A walking robot hangs from a gantry by two lifting eyes. Each eye needs an anchor that passes its pull to the pelvis's two metal plates, since the body between them is nylon. Measure from the eye's seat, on its axis.

- Eye: M8, shank 30 mm long, pointing down. The first 11 mm pass through nylon.
- Plates: inner faces 50 mm ahead of and behind the axis. Each has a countersunk hole for one M4 screw, 19 mm below the seat and 2 mm outboard of the axis.
- The nylon cheek round the anchor reaches 15 mm inboard and 16 mm outboard.
- Load: one eye may catch the whole 40 kg robot; allow 1.2 kN upward.
- The anchor must go in from the front or the rear before the plates close.
- Quantity: 20 a year, for dry indoor use.

A straight bar from plate to plate is the shortest path for the pull. It is 100 mm long and 14 × 20 mm in section, with the long side upright against bending.

With 1.2 kN in the middle, the moment is 1200 × 100 / 4 = 30 N m. Beside the M8 thread 6 mm of width is left, so the section modulus is 6 × 20² / 6 = 400 mm³ and the stress 75 MPa. That is low for 7075, which also gives the thread a strong flank. The thread runs through all 20 mm, and the eye's shank fills 19 of them.

Each end has one blind M4 thread, 12 mm deep, which takes 600 N in shear. The threads sit 2 mm outboard of the bar's middle and 2 mm above it, to meet the plates' holes.

The bar is milled in two set-ups and its ends are tapped in a jig. With one plain section along its length, it slides into the nylon from either end.

The model, in CadQuery:

```python
"""Eye bar. Takes a lifting eye's pull to the two pelvis plates.

The origin is the bar's middle, 21 mm under the eye's seat; x points outboard and z up.
EYE_X and the screws' x count from the robot's middle, EYE_BAR_Z and the screws' z from the height of the hip centres.
"""

import cadquery as cq

THREAD_PITCH = {2.5: 0.45, 3: 0.5, 4: 0.7, 5: 0.8, 6: 1.0, 8: 1.25}
PELVIS_Y = 50
EYE_X = 76
EYE_BAR, EYE_BAR_Z = (14, 20), 140  # each eye is screwed into a bar between the two plates
EYE_BAR_SCREW = (78, 142)

# lifting eye
EYE_THREAD = 8

# plate screws
SCREW_THREAD, SCREW_DEPTH = 4, 12
core = round(SCREW_THREAD - THREAD_PITCH[SCREW_THREAD] + 1e-6, 1)
drilled = SCREW_DEPTH + 2 * THREAD_PITCH[SCREW_THREAD]

plate_screw = (
    cq.Workplane("XY", origin=(EYE_BAR_SCREW[0] - EYE_X, 0, EYE_BAR_SCREW[1] - EYE_BAR_Z))
    .polyline(
        [
            (0, PELVIS_Y),
            (SCREW_THREAD / 2, PELVIS_Y),
            (SCREW_THREAD / 2, PELVIS_Y - SCREW_DEPTH),
            (core / 2, PELVIS_Y - SCREW_DEPTH),
            (core / 2, PELVIS_Y - drilled),
            (0, PELVIS_Y - drilled - 0.3 * core),
        ]
    )
    .close()
    .revolve(360, (0, 0, 0), (0, 1, 0))
)

bar = (
    cq.Workplane("XY")
    .box(EYE_BAR[0], 2 * PELVIS_Y, EYE_BAR[1])
    .faces(">Z")
    .workplane(origin=(0, 0, 0))
    .hole(EYE_THREAD)
    .cut(plate_screw)
    .cut(plate_screw.mirror("XZ"))
)

result = bar
```
